Inside a robot's mast a bundle of cables and a vacuum hose is twisted by up to 170° either way. One of these clamps holds each end of the twisting length, so that the twist doesn't reach the plugs.

- The bundle is about 8 mm across and soft: cables of 3.8 and 3.5 mm, a hose of 4 mm and an earth wire of about 2 mm, side by side without a cover. Its centre must lie on the mast's turning axis, within 0.5 mm.
- The clamp sits on a flat metal seat 4 mm from that axis.
- Two M3 screws, 16 mm apart across the bundle, come through the seat from behind and stand 9 or 10 mm out of it.
- The hose must not be crushed, nor any jacket cut.
- Each robot has two: 600 a year, in cleanroom air.

Grip has to come from squeezing a soft bundle evenly, so the clamp gets a U-shaped groove with a round roof of 4 mm radius instead of a flat jaw. The groove is 8 mm wide and 7.4 mm deep. When the block meets its seat, a round body of 8 mm would be pressed by 0.6 mm and no more, however hard the screws are turned.

The four lines are no such body. The hose and the thicker cable settle side by side on the seat, with the other cable and the earth wire above them, and together they stand only about 6.8 mm high. On the bare seat they would lie some 0.6 mm loose, and the twist could reach the plugs. A groove 1 mm shallower would press them, but hold their centre 0.8 mm off the axis. So a strip of FKM rubber, 7.5 mm wide, 10 mm long and 1 mm thick, is glued to the seat under the bundle at each clamp. Strip and lines then make up about 7.8 mm and are pressed by 0.4 mm, and the bundle's centre lies within about 0.2 mm of the axis.

Acetal is kind to cable jackets and can be tapped. The screws from behind bite directly into the block, and no nut can work loose in the mast. The height of 11 mm covers the longer screws and leaves 3.6 mm over the groove. The block is 24 mm long, with 2.5 mm of wall on both sides of each thread. It is milled from bar. At both ends of the groove the bundle works at every turn, and a sharp edge could cut a jacket. These edges are rounded by 1 mm, which leaves 8 mm of grip in a block 10 mm wide.

The model, in CadQuery:

```python
"""Saddle clamp. Squeezes the mast's bundle, so that its twist doesn't reach the plugs.

The seat is at z = 0; the mast's axis runs along y at z = 4.
A strip of rubber, 1 mm thick, is glued to the seat under the bundle.
"""

import cadquery as cq

CLAMP_SQUEEZE = 0.6
BUNDLE_D = 8  # before the clamp presses it
SADDLE_L = 24
SADDLE_W = 10
SADDLE_H = 11
SADDLE_SCREW_X = 8
SADDLE_ROUND = 1  # at both ends of the groove, where the bundle works
BOTH = (-1, 1)

SADDLE_HOLES = [(side * SADDLE_SCREW_X, 0) for side in BOTH]

channel = (
    cq.Workplane("XZ")
    .slot2D(2 * (BUNDLE_D - CLAMP_SQUEEZE), BUNDLE_D, 90)
    .extrude(SADDLE_W / 2, both=True)
)

saddle = (
    cq.Workplane("XY")
    .box(SADDLE_L, SADDLE_W, SADDLE_H, centered=(True, True, False))
    .cut(channel)
    .faces("|Y")
    .edges("not(<X or >X or <Z or >Z)")  # the groove's ends
    .fillet(SADDLE_ROUND)
    .faces(">Z")
    .workplane(origin=(0, 0, SADDLE_H))
    .pushPoints(SADDLE_HOLES)
    .hole(3)
)

result = saddle
```
